When an actuator's rod is fully in, something on the rod has to stop the ball nut turning about it. That is this piece. It takes 250 N m and must never jam face to face.

Zero is the shoulder where the rod's screw grows to 45 mm in diameter; positive runs toward the nut.
- **Screw:** from -13.5 to 0 it is 35.9 mm round, with two flats 29.9 mm apart.
- **Rod end:** a 54 mm collar bears at -17.5. It is tightened to 250 N m, and the screw must be held meanwhile.
- **Nut at the stop:** front face at +0.5, with a recess 63 mm across and its floor at +5. In the recess a dog, 30 degrees wide and as high as the recess is deep, stands between radii 26 and 31.5. Its flank lies on the line square to the flats, and your stop lies clockwise of it, seen from the nut's side. The nut travels 6.35 mm along the screw in each turn.

It is exposed to weather. 40 a year.

The two parts must meet on a flank, so I turn a ring at the nut's end and mill away all but a 30-degree dog, 4.5 mm high. It stays 0.5 mm off the recess's floor and overlaps the nut's dog by 4 mm. The nut's dog last passes over it 300 degrees before the stop, 5.3 mm farther out, so the two clear by 1.3 mm.

The dog's ring is 58 mm outside, to run inside the recess, and 46 mm inside, to clear the screw. Contact is from radius 26 to 29: 250 / 0.0275 = 9.1 kN on about 3 × 4 mm, or 760 MPa. That calls for hardened steel, so I use 42CrMo4, hardened after machining and then blackened. Blackening alone doesn't keep rust off in the weather, so the piece is oiled when it is fitted and wiped with grease whenever the screw is greased.

The hole is 36 mm with flats 30 mm apart, broached to match the screw. The flats carry the torque, so the clamped faces need not. They would also let the piece go on half a turn out, which the fitter has to check. The dogs would then catch 3.2 mm early and on only 0.8 mm of height, at nearly five times the pressure, and could give way and let the faces jam. So before the rod end is tightened, the nut is turned up to the stop and the gap between the stop's face and the nut's dog is measured: 0.5 mm is right, 3.7 mm is half a turn out.

The body is 17.5 mm long and is clamped between collar and shoulder. Two outside flats, 60 mm apart, take the spanner that holds the screw.

The part in CadQuery (millimetres):

```python
"""Rod stop. Z runs toward the nut; the brief's zero, the screw's shoulder, is at Z = -238.5."""

import math
import cadquery as cq


def polar(radius, angle):
    return radius * math.cos(math.radians(angle)), radius * math.sin(math.radians(angle))


INNER_D = 45
FRONT = -238
DOG_HEIGHT, DOG_GAP, DOG_ARC = 4.5, 0.5, 30
ROD_FACE = FRONT - DOG_GAP
DOG_INNER, DOG_OUTER, DOG_ANGLE = 20.5, 31.5, -DOG_ARC  # the dog stands from that angle on; the rest of its ring is milled away between the two radii
STOP_SEAT = 36
STOP_FLATS = 30
START, END = -256, ROD_FACE + DOG_HEIGHT
OUTER_D = 63
EDGE = 0.3
ROD_STOP_FLATS = 60  # for the spanner that holds the screw while the rod end is tightened


def flatted(d, across):
    """A round bar over the whole length, with two flats, on +X and -X."""
    bar = cq.Workplane("XY", origin=(0, 0, START)).circle(d / 2).extrude(END - START)
    slab = cq.Workplane("XY", origin=(0, 0, START)).rect(across, 2 * d).extrude(END - START)
    return bar.intersect(slab)


def beside_dog():
    """What the mill takes from a turned ring, to leave a dog on it."""
    face = cq.Workplane("XY", origin=(0, 0, ROD_FACE))
    ring = face.circle(DOG_OUTER).circle(DOG_INNER).extrude(DOG_HEIGHT)
    dog = (
        face.polyline([(0, 0), polar(2 * DOG_OUTER, DOG_ANGLE), polar(2 * DOG_OUTER, DOG_ANGLE + DOG_ARC)])
        .close()
        .extrude(DOG_HEIGHT)
    )
    return ring.cut(dog)


# The turned piece, with its square outer corners broken
turned = (
    cq.Workplane("XZ")
    .polyline([
        (0, START),
        (56 / 2, START), (56 / 2, -251),
        (OUTER_D / 2, -251), (OUTER_D / 2, -246),
        (59 / 2, -246), (59 / 2, -243),
        (OUTER_D / 2, -243), (OUTER_D / 2, ROD_FACE),
        (58 / 2, ROD_FACE), (58 / 2, END),
        ((INNER_D + 1) / 2, END), ((INNER_D + 1) / 2, ROD_FACE),
        (0, ROD_FACE),
    ])
    .close()
    .revolve(360, (0, 0), (0, 1))
    .edges("%CIRCLE")
    .filter(lambda e: e.radius() > OUTER_D / 2 - 0.01
            or e.Center().z < START + 0.01
            or e.Center().z > END - 0.01)
    .chamfer(EDGE)
)

result = (
    turned
    .cut(beside_dog())
    .intersect(flatted(2 * OUTER_D, ROD_STOP_FLATS))
    .cut(flatted(STOP_SEAT, STOP_FLATS))  # the hole with two flats that fits over the screw
)
```
